Stacked and welded, these sheets form the stator of a robot servo motor of 7 N m peak; 1,488,000 are needed a year. The pack is shrunk by 0.1 mm into a 63 mm bore, and an eight-pole rotor 33 mm across turns inside it with 0.5 mm of air, so the field alternates at 200 Hz at 3,000 rpm. Twelve coils of 108 turns, 0.4 mm over the enamel, are wound in place by a 1.4 mm needle that works from the bore and needs a free lane of 1.8 mm beside 0.25 mm slot liners, while plastic end pieces locate on the pack with three 1.75 mm pegs on radius 29, at 90, 210 and 330°.

At 200 Hz a 0.5 mm sheet of M400-50A keeps the iron loss moderate without doubling the number of strokes. A progressive die makes it.

Outside it measures 63.1 mm for the shrink fit, and the bore is 34. At the bore each tooth gathers the field of 8.9 mm and leads it through 4.6 mm, which nearly doubles it; a wider tooth would take room from the copper. The ring behind the slots is 3.25 mm deep at the middle of each flat floor and 2.9 mm at its corners, more than half a tooth, since the flux divides there.

The slot mouth of 2.2 mm gives the needle 0.4 mm on each side. The 2 mm holes for the pegs lie behind teeth, where the metal is deepest. So do three grooves in the rim, at 30, 150 and 270°: they sink the weld beads, which would otherwise stand in the way of the housing's bore.

The part in build123d (millimetres):

```python
"""Stator lamination."""

import math
from build123d import *

STATOR_D, STATOR_BORE, STATOR_SHRINK = 63, 34, 0.1
SHEET_T = 0.5
SLOTS = 12
TOOTH_PITCH = 360 / SLOTS
TOOTH_W, SLOT_TIP_R, SLOT_FLOOR_R, SLOT_MOUTH, SLOT_CORNER_R = 4.6, 18.1, 28.3, 2.2, 0.5
PEG_ANGLE = 90
PEG_R = 29
PEG_HOLE = 2
WELD_ANGLE, WELD_GROOVE_D = 30, 1.6


def tan(degrees):
    return math.tan(math.radians(degrees))


def slot_half_width(radius, inset=0.0):
    """Half the slot's width so far out along its centre line: its sides run parallel to the teeth."""
    return radius * tan(TOOTH_PITCH / 2) - (TOOTH_W / 2 + inset) / math.cos(math.radians(TOOTH_PITCH / 2))


def slot_corners():
    """One slot about the x axis, as (x, y, corner radius); its mouth runs on into the bore."""
    upper = [(SLOT_FLOOR_R, slot_half_width(SLOT_FLOOR_R), SLOT_CORNER_R), (SLOT_TIP_R, slot_half_width(SLOT_TIP_R), SLOT_CORNER_R),
             (SLOT_TIP_R, SLOT_MOUTH / 2, SLOT_CORNER_R / 2), (STATOR_BORE / 2 - 1, SLOT_MOUTH / 2, SLOT_CORNER_R / 2)]
    return upper + [(x, -y, r) for x, y, r in reversed(upper)]


def toothed_ring(outside, bore):
    with BuildSketch() as slot:
        Polygon(*[(x, y) for x, y, _ in slot_corners()], align=None)
        for x, y, r in slot_corners():
            fillet(slot.vertices().sort_by_distance((x, y, 0))[0], r)
    with BuildSketch() as ring:
        Circle(outside / 2)
        Circle(bore / 2, mode=Mode.SUBTRACT)
        with PolarLocations(0, SLOTS, TOOTH_PITCH / 2):
            add(slot.sketch, mode=Mode.SUBTRACT)
    return ring.sketch


with BuildPart() as sheet:
    with BuildSketch():
        add(toothed_ring(STATOR_D + STATOR_SHRINK, STATOR_BORE))
        with PolarLocations(PEG_R, 3, PEG_ANGLE):
            Circle(PEG_HOLE / 2, mode=Mode.SUBTRACT)
        with PolarLocations(STATOR_D / 2, 3, WELD_ANGLE):
            Circle(WELD_GROOVE_D / 2, mode=Mode.SUBTRACT)
    extrude(amount=SHEET_T)

result = sheet.part
```
